The plastic roof of an outdoor patrol robot rests on posts that rise from its steel frame. Please design the short post; five go into each robot, 300 a year.

Heights are from the top of the frame's 3 mm steel plate, which has an 8.3 mm hole under each post. The post passes a 24 mm hole in a plastic deck, whose top is at 3 mm. The roof is 3 mm ABS with an 11 mm hole; its underside is at 76 and its top at 79.

On four posts, in a 58 mm square, lies a 6 mm steel foot with 6.6 mm holes that carries a tall cable post. The fifth holds the roof only, under a washer.

The worst load is 140 N sideways on the cable post, 476 mm above the roof. The roof must not be crushed or work loose.

The sideways push is the load that counts. It is worst along the square's diagonal, where one post takes all the pull: 140 × 476 / (58 × √2) = 812 N. On an M5 thread's 14.2 mm² that is 57 MPa, so M5 is enough, tapped 12 mm deep.

The post is turned from S235 bar, because it has to be welded to the frame plate. An 8 mm pin, 2.5 long, centres it in the plate's hole and stays within the 3 mm thickness.

The body is 16 mm across and ends in a shoulder at 76, where the roof lies. A 10 mm tip goes on through the roof and ends flush with its top at 79. The foot or washer is therefore clamped on steel, and the ABS is held without carrying the screw's force, so it can't creep and let the joint go slack.

The part in CadQuery (millimetres):

```python
"""Low pillar."""

import cadquery as cq

PLATE_T = 3
WALL = 3
DECK_Z = 553
TOP_Z = DECK_Z - WALL - PLATE_T
PLATFORM_Z = 629
PILLAR_D = 16
PILLAR_TIP = 10
PILLAR_PIN = 8
PILLAR_THREAD = 12
PITCH = {2.5: 0.45, 3: 0.5, 4: 0.7, 5: 0.8, 6: 1, 10: 1.5}  # ISO 261


def tapped(body, d, depth):
    """A blind thread, with the tap drill's run-out under it."""
    return (
        body.faces(">Z").workplane().hole(d, depth)
        .faces(">Z").workplane().hole(d - PITCH[d], depth + 2 * PITCH[d])
    )


length = PLATFORM_Z - TOP_Z - PLATE_T

part = (
    cq.Workplane("XY")
    .circle(PILLAR_D / 2).extrude(length - WALL)
    .edges("%CIRCLE").chamfer(0.5)
    .faces(">Z").workplane().circle(PILLAR_TIP / 2).extrude(WALL)
    .faces(">Z").edges().chamfer(0.5)
    .faces("<Z").workplane().circle(PILLAR_PIN / 2).extrude(2.5)
    .faces("<Z").edges().chamfer(0.4)
)

result = tapped(part, 5, PILLAR_THREAD)
```
